At the tip of each arm of a drone, a cap closes the tube clamp and carries a navigation light. The clamp's end face is the datum. Its bore is 38.05 mm and free for 9.5 mm inward; its outside is 42 mm, with two opposite 3.4 mm cross holes 4 mm in from the face. Outside, the cap takes a 25 mm square circuit board with 3.2 mm holes at (-8, -8) and (8, 8) mm, under a glued lens 31 mm square with 7 mm corners. The board's lead comes from inside at (6, -6) mm, through a bushing made for a 7 mm hole. Expect rain, vibration and knocks. The maker needs 1,200 a year.

Apart from a few holes everything here is round, so I turn the cap from 6061 bar and drill it in a jig.

A 37.9 mm plug enters the bore by 9 mm, which leaves 0.5 mm before the tube's end. Its 32 mm bore leaves a wall of nearly 3 mm for the M3 threads that meet the clamp's cross holes. A 0.5 mm chamfer leads it in.

Outside, the body matches the clamp's 42 mm and stands 14 mm long. Its end face is 4 mm thick, enough for the board's two M3 threads. The edge has a 1 mm chamfer, so the flat is 40 mm across; the lens reaches 38 mm over its rounded corners and so is glued all round. The 7 mm hole takes the bushing, which keeps the lead off the metal edge.

CAD program (build123d, mm):

```python
"""Light cap."""

from build123d import *

LEAD_IN = 0.5
BOOM_D = 38
CLAMP_D = 42
CLAMP_X = (-34, 43)
LIGHT_SCREW_X = 39
LIGHT_PLUG_L, LIGHT_CAP_L, LIGHT_CAP_BORE, LIGHT_FACE_T = 9, 14, 32, 4
LIGHT_SCREWS = [(-8, -8), (8, 8)]
LIGHT_WIRE = (6, -6)
LIGHT_WIRE_HOLE = 7
DOWN = (Align.CENTER, Align.CENTER, Align.MAX)
SIDE = Plane.XZ  # x across, z up, seen from -y


def level(z):
    return Plane.XY.offset(z)


def outline(corners, radius=0):
    """A polygon; each corner is rounded by its third number, or else by radius."""
    with BuildSketch() as sketch:
        ring = [c[:2] for c in corners]
        clockwise = sum(a[0] * b[1] - a[1] * b[0] for a, b in zip(ring, ring[1:] + ring[:1])) < 0
        Polygon(*(ring[::-1] if clockwise else ring), align=None)
        for corner in corners:
            if size := corner[2] if len(corner) > 2 else radius:
                fillet(sketch.vertices().sort_by_distance((*corner[:2], 0))[0], size)
    return sketch.sketch


def drill(plane, points, diameter, depth, lead=0):
    with Locations(plane), Locations(*points):
        Cylinder(diameter / 2, depth, align=DOWN, mode=Mode.SUBTRACT)
        if lead:
            Cone(diameter / 2, diameter / 2 + lead, lead, align=DOWN, mode=Mode.SUBTRACT)


def spin(profile):
    """Revolves a half section of (radius, z) about z."""
    revolve(SIDE * outline(profile), Axis.Z)


LIGHT_CAP = [(LIGHT_CAP_BORE / 2, -LIGHT_PLUG_L), (BOOM_D / 2 - 0.05 - LEAD_IN, -LIGHT_PLUG_L), (BOOM_D / 2 - 0.05, LEAD_IN - LIGHT_PLUG_L), (BOOM_D / 2 - 0.05, 0), (CLAMP_D / 2, 0),
             (CLAMP_D / 2, LIGHT_CAP_L - 1), (CLAMP_D / 2 - 1, LIGHT_CAP_L), (0, LIGHT_CAP_L), (0, LIGHT_CAP_L - LIGHT_FACE_T), (LIGHT_CAP_BORE / 2, LIGHT_CAP_L - LIGHT_FACE_T)]

with BuildPart() as cap:
    spin(LIGHT_CAP)
    drill(Plane.YZ.offset(BOOM_D / 2), [(0, LIGHT_SCREW_X - CLAMP_X[1])], 3, BOOM_D)
    drill(level(LIGHT_CAP_L), LIGHT_SCREWS, 3, LIGHT_FACE_T)
    drill(level(LIGHT_CAP_L), [LIGHT_WIRE], LIGHT_WIRE_HOLE, LIGHT_FACE_T)

result = cap.part
```
